- This part closes one end of a welded box beam and carries the guide carriages on which the beam goes up and down.
- Datum: the middle of its lower edge. The beam is 250 mm wide; its top plate lies 292 mm above the datum.
- Outside: four carriages at x = ±85 mm, 42 and 217 mm up. Each has a face 70 mm wide and 58 mm high, and M6 screws 57 mm apart across and 45 mm apart upward. They need one flat plane after welding.
- Also outside, two gussets, 10 mm thick, start 36 mm either side of the middle and reach 95 mm down from the top plate. They support a lug pressed down with 21 kN, 61 mm out.
- Workshop air with dust.
- 20 a year.

Welding pulls the beam out of true, yet the four carriages need one plane. So the plate starts at 25 mm, and 2 mm is milled off two pads after welding, leaving 23 mm there.

The plate is S235, laser cut to 250 x 292 mm, and lies over the ends of the beam's sides. No side plate then stands in the cutter's way.

The pads begin 49 mm from the middle and run out over the side edges. The strip between them stays unmilled, because the gussets are welded there. Each pad has a round upper end of 40 mm radius, centred 253 mm up, which is above the upper carriage's bearing face.

That leaves the carriages 1 mm of room toward the middle: a face 70 mm wide at x = 85 mm begins at 50 mm. Pads that began there too would put it right against the strip's 2 mm step, and it might ride up on it. The gussets end at 46 mm, so the welds on their outer sides must stay within 3 mm; the heavier welds go on their inner sides.

Sixteen M6 threads, 17 mm deep, stay blind: with the drill's point they need about 20 of the 23 mm. Four 6.6 mm holes in the middle strip take the studs that hold the piece on the mill's table.

CAD program (build123d, mm):

```python
"""Beam end. The plate lies flat: y points up from the middle of its lower edge, and z points outward from its inner face.
BEAM_Z, BEAM_TOP, SIDE_Z, LIFT_CARRIAGE_Z and END_PAD_TOP are heights from the floor; the lower edge is at SIDE_Z, 1033."""

import math
from collections import namedtuple
from functools import cache
from build123d import *

UP = (0, 0, 1)
DOWN = (0, 0, -1)
AHEAD = (1, 0, 0)
FAR = (0, 1, 0)
SIDES = (-1, 1)
PITCH = {3: 0.5, 4: 0.7, 5: 0.8, 6: 1, 8: 1.25, 10: 1.5, 12: 1.75, 16: 2}
CLEARANCE = {3: 3.4, 4: 4.5, 5: 5.5, 6: 6.6, 8: 9, 10: 11, 12: 13.5, 16: 17.5}
DRILL_POINT = 0.3  # height of a 118 degree point over its diameter
Bore = namedtuple("Bore", "kind at along d depth blind pitch head sunk", defaults=(False, 0, 0, 0))


def drilled(d, depth, spots, along=DOWN):
    return [Bore("drill", spot, along, d, depth) for spot in spots]


def tapped(size, depth, spots, along=DOWN, blind=False, pitch=None):
    return [Bore("tap", spot, along, size, depth, blind, pitch or PITCH[size]) for spot in spots]


def stud_holes(depth, spots, along=DOWN):
    """For the studs that hold a piece on the mill's table"""
    return drilled(CLEARANCE[6], depth, spots, along)


def pilot(hole):
    """Diameter and full depth of the drill that makes this hole."""
    d = {"drill": hole.d, "ream": round(hole.d - 0.3, 1), "tap": math.ceil(round(10 * (hole.d - hole.pitch), 3)) / 10}[hole.kind]
    return d, hole.depth + hole.blind * (1.6 * hole.pitch or 0.5)


def at(x, y, z, up=UP, side=None):
    """A place whose own z points along up, and its own x along side."""
    return Plane((x, y, z), side or (FAR if abs(up[0]) > 0.5 else AHEAD), up).location


def drill(holes):
    """Cuts the listed holes into the part that is being built."""
    tools = []
    for hole in holes:
        r, (small, deep) = hole.d / 2, pilot(hole)
        mouth = [(hole.head / 2, 0), (hole.head / 2, hole.sunk), (r, hole.sunk)] if hole.sunk else [(hole.head / 2, 0), (r, hole.head / 2 - r)] if hole.head else [(r, 0)]
        end = [(small / 2, hole.depth), (small / 2, deep), (0, deep + DRILL_POINT * small)] if hole.blind else [(0, hole.depth)]
        section = Face(Wire.make_polygon([(x, 0, z) for x, z in [(0, 0), *mouth, (r, hole.depth), *end]]))
        tools.append(Solid.revolve(section, 360, Axis.Z).moved(at(*hole.at, hole.along)))
    add(tools, mode=Mode.SUBTRACT)


def grid(dx, dy, z, x=0, y=0):
    """The four corners of a rectangle dx by dy about (x, y)."""
    return [(x + i * dx / 2, y + j * dy / 2, z) for i in SIDES for j in SIDES]


BEAM_Z = 1030
BEAM_TOP = 1350
BEAM_HALF_X = 125
HEAVY = 25
SHEET = 3
MILL_STOCK = 2  # comes off each seat of a weldment after welding
FACED = HEAVY - MILL_STOCK
Guide = namedtuple("Guide", "width high waist pitch screw sunk top gap block_w block_l steel_l hole_l hole_w thread_deep")
GUIDE_25 = Guide(23, 22, 16.6, 60, 6, 9, 40, 5.5, 48, 84, 58, 35, 35, 8)
FLANGED_25 = GUIDE_25._replace(top=36, hole_l=45, hole_w=57, thread_deep=10)
GUIDE_X = 85
LIFT_CARRIAGE_Z = (1075, 1250)
SIDE_Z, SIDE_H = BEAM_Z + SHEET, BEAM_TOP - HEAVY - BEAM_Z - SHEET
END_PAD_X, END_PAD_W, END_PAD_TOP = 89, 80, 1286  # the carriages' pads, which begin 1 inside their faces, and the centre of their round ends
BEAM_END_HOLES = tapped(FLANGED_25.screw, 17, [spot for s in SIDES for z in LIFT_CARRIAGE_Z for spot in grid(FLANGED_25.hole_w, FLANGED_25.hole_l, FACED, s * GUIDE_X, z - SIDE_Z)], blind=True)
BEAM_END_STUDS = stud_holes(HEAVY, grid(40, 160, HEAVY, y=SIDE_H / 2))


@cache
def make_beam_end():
    with BuildPart() as end:
        Box(2 * BEAM_HALF_X, SIDE_H, HEAVY, align=(Align.CENTER, Align.MIN, Align.MIN))
        with BuildSketch(Plane.XY.offset(FACED)):
            with Locations(*[(s * END_PAD_X, 0) for s in SIDES]):
                SlotCenterToCenter(2 * (END_PAD_TOP - SIDE_Z), END_PAD_W, rotation=90)
        extrude(amount=MILL_STOCK, mode=Mode.SUBTRACT)
        drill(BEAM_END_HOLES + BEAM_END_STUDS)
    return end.part


result = make_beam_end()
```
